- Two of these hold up the top run of each rubber track on a slope mower, one on either side of the track's guide horns.
- Datum: the track's middle plane. The horns reach 34 mm out from it, and the track 100 mm.
- The axis lies 50 mm below the track's inner face.
- The wheel turns on one sealed ball bearing, 47 mm outside and 14 wide, whose inner face is 58 mm from the datum. The axle is 20 mm thick in the bearing, and 25 mm thick from the bearing's inner face to the datum.
- Load: about 50 N from the track's weight and pull, plus jolts. Up to 0.8 m/s at the rim.
- Wet, gritty, summer heat and frost.
- 1,600 a year.

With only some 50 N to carry, the wheel can be plastic. PA6 needs no paint and is kind to the rubber. It is turned from rod, which needs no mould at this number.

The wheel is 100 mm in diameter and 28 wide. It reaches from 50 to 78 mm off the track's middle, so it clears the horns by 16 mm. Its outer edges are rounded to 6 mm, so that they don't cut into the track.

Nylon creeps and grows with heat, so a press fit alone would let go in time. The seat is bored tight, to 46.9 mm for the 47 mm bearing. On the inner side an 8 mm thick shoulder with a 40 mm bore stops the bearing. On the outer side a groove, 49.5 mm in diameter and 1.85 wide, takes a standard circlip. The bearing then stays in when the seat has slackened.

CAD program (build123d, mm):

```python
"""Carrier wheel. Its outer face is z = 0."""

import math
from build123d import *

def sin(a):
    return math.sin(math.radians(a))


def tan(a):
    return math.tan(math.radians(a))


ROLLER_BORE = 40
WHEEL_BEARING = (20, 47, 14)  # 6204
CARRIER_R = 50
CARRIER_W = 28
CARRIER_OUT = 78
CARRIER_SEAT = 58
CIRCLIP_GROOVE = 49.5
CIRCLIP_SLOT = 1.85


def outline(points):
    """A face through corners (x, y) or (x, y, radius)."""
    edges, ends = [], []
    for k, p in enumerate(points):
        here = Vector(p[:2])
        a, b = (Vector(points[k - 1][:2]) - here).normalized(), (Vector(points[(k + 1) % len(points)][:2]) - here).normalized()
        r, half = p[2] if len(p) > 2 else 0, a.get_angle(b) / 2
        ends.append((here + a * r / tan(half), here + b * r / tan(half)) if r else (here, here))
        if r:
            edges.append(Edge.make_three_point_arc(ends[-1][0], here + (a + b).normalized() * (r / sin(half) - r), ends[-1][1]))
    edges += [Edge.make_line(p[1], q[0]) for p, q in zip(ends, ends[1:] + ends[:1]) if (p[1] - q[0]).length > 1e-6]
    face = Face(Wire.combine(edges)[0])
    return face if face.normal_at().Z > 0 else -face


def turned(profile):
    """A solid of revolution about z, from corners (radius, z) or (radius, z, fillet)."""
    with BuildPart() as part:
        with BuildSketch(Plane.XZ):
            add(outline(profile))
        revolve(axis=Axis.Z)
    return part.part


CARRIER_BORE = WHEEL_BEARING[1] - 0.1  # nylon takes a tighter seat, and a circlip for when it has crept
CIRCLIP_DEEP = CARRIER_OUT - CARRIER_SEAT - WHEEL_BEARING[2]

floor, seat, groove = CARRIER_SEAT - CARRIER_OUT, CARRIER_BORE / 2, CIRCLIP_GROOVE / 2

result = turned([(ROLLER_BORE / 2, -CARRIER_W), (CARRIER_R, -CARRIER_W, 6), (CARRIER_R, 0, 6), (seat + 0.5, 0), (seat, -0.5),
               (seat, CIRCLIP_SLOT - CIRCLIP_DEEP), (groove, CIRCLIP_SLOT - CIRCLIP_DEEP), (groove, -CIRCLIP_DEEP), (seat, -CIRCLIP_DEEP), (seat, floor), (ROLLER_BORE / 2, floor)])
```
